Between a servo's metal gearbox and its circuit board we need a part that holds the board and insulates its solder joints from the case.

The datum is the plane of six 6 mm bosses on the case, with the output axis as origin, x away from the motor, y a quarter turn clockwise from x as seen from the board, and heights toward the board. Four stand at (-30, ±12) and (17, ±17) and are tapped M2.5. Screws come through the board, which lies at height 6.0 mm. The other two, at (16, 3) and (-28, 3), hold 3 mm pins that also locate the board. The board runs on 24 V at most. Its soldered pins stand 17 mm or more from the x axis, with their centres at least 3.3 mm outside the lines that join the tapped bosses, and reach up to 2.2 mm below the board; the back of the case under them lies at least 5.5 mm below the datum.

On the output axis a magnet holder, 9 mm across, turns up to height 5.4 mm. Nothing may touch it, and loose wires must be kept away from it. The motor, 37 mm across, stands at (-53, 0). Indoor use, some warmth from the motor, 6,000 pieces a year.

A tray with posts does all of this in one moulding. Glass-filled nylon insulates, and the glass helps the posts keep their height under clamped screws.

The floor is 1.5 mm thick and lies on the six bosses. Its outline follows the four tapped ones with 3.2 mm round each centre, which stays clear of the motor. The soldered pins have their centres outside this outline, so air insulates them, not the floor: the posts keep 6.0 - 2.2 + 5.5 = 9.3 mm between them and the back of the case, ample for 24 V. The nearest is only 3.3 - 3.2 = 0.1 mm outside, so its joint reaches over the rim, which is nylon and 3.0 mm high, and clears it by 6.0 - 2.2 - 3.0 = 0.8 mm. A rim about 1.3 mm thick stiffens the edge. Four posts rise 4.5 mm from the floor and bring the board to 6.0 mm; the screws pass through them, so the clamping force goes straight down into the bosses.

One case pin enters a round 3.1 mm hole and the other a slot 3.9 mm long, so the pins set place and angle without fighting over their spacing. Round the magnet holder stands an open tube with a 1 mm wall and about 1 mm of air inside. It stops 0.5 mm short of the board, which therefore rests only on the posts.

The model, in OpenSCAD:

```openscad
/*
Carrier. An insulating tray: it goes over the two board pins, shrouds the magnet and carries the board on four posts.

The output axis is at x = y = 0. The plane of the bosses lies at z = -14.5, and the board lies toward -z, so heights count downward from there.
BOARD_HOLES and BOARD_PINS are in the board's own frame, whose x runs toward the motor.
*/

$fn = 96;

ORIGIN = [0, 0];
SCREW_HOLE = 2.9;
BOARD_Z = -20.5;
BOARD_HOLES = [for (p = [[30, 12], [-17, 17]], side = [1, -1]) [p.x, side * p.y]];
BOARD_PINS = [[-16, 3], [28, 3]];  // they centre and clock board and carrier: a round hole on the first, a slot on the second
BOARD_PIN_D = 3;
BOARD_PIN_PLAY = 0.1;
PIN_SLOT = 0.8;
STAND_AT = [for (p = BOARD_HOLES) [-p.x, p.y]];
PILOT_AT = [for (p = BOARD_PINS) [-p.x, p.y]];
STAND_D = 6;
STAND_Z = -14.5;  // bosses on the rear case
CARRIER_T = 1.5;
CARRIER_RIM_H = 3;
MOULD_DRAFT = 1;
HOLDER_D = 9;
WELL_D = HOLDER_D + 2;
WELL_WALL = 0.9;
WELL_GAP = 0.5;

ARC_STEPS = 12;
eps = 0.01;

floor_z = STAND_Z - CARRIER_T;
rim_z = STAND_Z - CARRIER_RIM_H;


// A drafted boss that stands on z = 0 and blends into that face; d is its top.
module boss(d, high, draft, root) {
    foot = d / 2 + high * tan(draft);
    skirt = foot + root + 0.05;
    arc_x = foot + root * (1 / cos(draft) - tan(draft));
    rotate_extrude()
        polygon([
            [0, -0.3], [skirt, -0.3], [skirt, 0],
            for (k = [0:ARC_STEPS])
                let (a = 270 - (90 - draft) * k / ARC_STEPS)
                [arc_x + root * cos(a), root + root * sin(a)],
            [d / 2, high], [0, high]
        ]);
}

// A cored hole that is d across at z_from and narrows down to z_to.
module core(d, z_from, z_to, draft) {
    translate([0, 0, z_to - eps])
        cylinder(
            h = z_from - z_to + 2 * eps,
            r1 = d / 2 - (z_from - z_to + eps) * tan(draft),
            r2 = d / 2 + eps * tan(draft)
        );
}

// The place of a boss that hangs toward -z.
module hanging(at, z) {
    translate([at.x, at.y, z]) rotate([180, 0, 0]) children();
}

// A round hole and a slot for the two board pins.
module pilot_holes() {
    wide = BOARD_PIN_D + BOARD_PIN_PLAY;
    translate(PILOT_AT[0]) circle(d = wide);
    translate(PILOT_AT[1])
        hull()
            for (side = [1, -1])
                translate([side * PIN_SLOT / 2, 0]) circle(d = wide);
}

// Spans the four stands with the round shape that it is given.
module carrier_outline() {
    hull()
        for (at = STAND_AT)
            translate(at) children();
}

// The hollow inside the rim, rounded where its wall meets the floor.
module pocket(fillet = 0.5) {
    rim_r = STAND_D / 2 + 0.2 - (CARRIER_T - 0.2);
    floor_r = rim_r - (floor_z - rim_z) * tan(MOULD_DRAFT);
    arc_r = floor_r + fillet * (tan(MOULD_DRAFT) - 1 / cos(MOULD_DRAFT));
    carrier_outline()
        rotate_extrude()
            polygon([
                [0, rim_z - eps],
                [rim_r + eps * tan(MOULD_DRAFT), rim_z - eps],
                for (k = [0:ARC_STEPS])
                    let (a = MOULD_DRAFT + (90 - MOULD_DRAFT) * k / ARC_STEPS)
                    [arc_r + fillet * cos(a), floor_z - fillet * (1 - sin(a))],
                [0, floor_z]
            ]);
}

module carrier_outside() {
    high = floor_z - BOARD_Z;
    outer_r = STAND_D / 2 + 0.2;
    difference() {
        carrier_outline()
            translate([0, 0, rim_z])
                cylinder(
                    h = CARRIER_RIM_H,
                    r1 = outer_r - CARRIER_RIM_H * tan(MOULD_DRAFT),
                    r2 = outer_r
                );
        pocket();
    }
    for (at = STAND_AT)
        hanging(at, floor_z)
            boss(STAND_D - 0.9, high, MOULD_DRAFT, root = 0.4);
    hanging(ORIGIN, floor_z)
        boss(WELL_D + 2 * WELL_WALL, high - WELL_GAP, MOULD_DRAFT, root = 0.5);
}

module carrier_bores() {
    core(WELL_D, STAND_Z, BOARD_Z + WELL_GAP, MOULD_DRAFT);
    for (at = STAND_AT)
        translate(at) core(SCREW_HOLE + 0.1, STAND_Z, BOARD_Z, 0.6);
    translate([0, 0, floor_z - eps])
        linear_extrude(CARRIER_T + 2 * eps) pilot_holes();
}

difference() {
    carrier_outside();
    carrier_bores();
}
```
